A 22 kg delivery drone lands on two skids of aluminium tube. Each tube end needs a foot.

- The tube is 16 mm outside with a 1 mm wall, lies level, and is cut square and open. At least 30 mm of its end is free. It is 456 mm long, and the legs hold it 30 mm either side of its middle.
- The metal must stay 4 mm or more off flat ground when parked.
- Loads: about 160 N a foot in an even 3 g landing, and 650 N if one corner touches first.
- Grass, gravel, concrete, mud, sun and rain. Keep dirt out of the tube.
- It may be fixed for good, but a worn one should be cheap to cut off and replace.
- 240 a year, and the tooling must be simple.

Sun, rain and gravel point to EPDM, and a round cap is about the simplest rubber tool there is, so I compression-mould it over a plain core.

The bore is 16 mm and 28 mm deep, a size-for-size fit that is bonded to the tube. The body is 30 mm across, which leaves 7 mm of rubber under the metal. Parked at 22 kg, each foot carries 54 N about 185 mm out from the nearer leg, and the tube sags there by 54 × 185³ / (3 × 71,000 × 1,330) = 1.2 mm. If the legs let the tube turn, its bend between them adds up to 0.6 mm. The rubber is 60 Shore A, about 3.6 MPa stiff, and bears on 10 mm of body, over a width that grows from about 8 mm at the ground to 16 mm at the tube, so 12 mm on average. It squashes by 7 × 54 / (12 × 10 × 3.6) = 0.9 mm. That leaves 7 − 1.2 − 0.6 − 0.9 = 4.3 mm under the metal at the legs, where 4 mm is asked. A 26 mm body would have 5 mm of rubber, and the 1.2 mm of sag alone would bring that down to 3.8 mm. The ground first meets the 10 mm of full-width body between the grooves, so in an even landing the pressure there can reach 160 N / (16 × 10 mm) = 1.0 MPa. A one-corner landing gives up to about 4 MPa, and I'd test that for cuts from the tube's edge.

The far end is closed by 5 mm of rubber, which keeps mud out and covers the sharp rim. Both ends taper, to 20 mm at the mouth and 18 mm at the nose, so the foot doesn't catch in grass when the skid slides. Two shallow grooves, 0.75 mm deep, run round the body.

CAD program (CadQuery, mm):

```python
"""Foot."""

import cadquery as cq

SKID_D = 16
FOOT_DEPTH = 28
FOOT_OUT = [(0, 20), (3, 24.5), (8, 30), (9, 28.5), (10, 30), (20, 30), (21, 28.5), (22, 30), (29, 24.5), (33, 18)]  # 7 mm of rubber under the tube


def turned(outside):
    half = [(d / 2, s) for s, d in outside]
    return (
        cq.Workplane("XZ")
        .polyline([(0, outside[0][0])] + half + [(0, outside[-1][0])])
        .close()
        .revolve(360, (0, 0), (0, 1))
    )


result = turned(FOOT_OUT).cut(
    cq.Workplane("XY").circle(SKID_D / 2).extrude(FOOT_DEPTH)
)
```
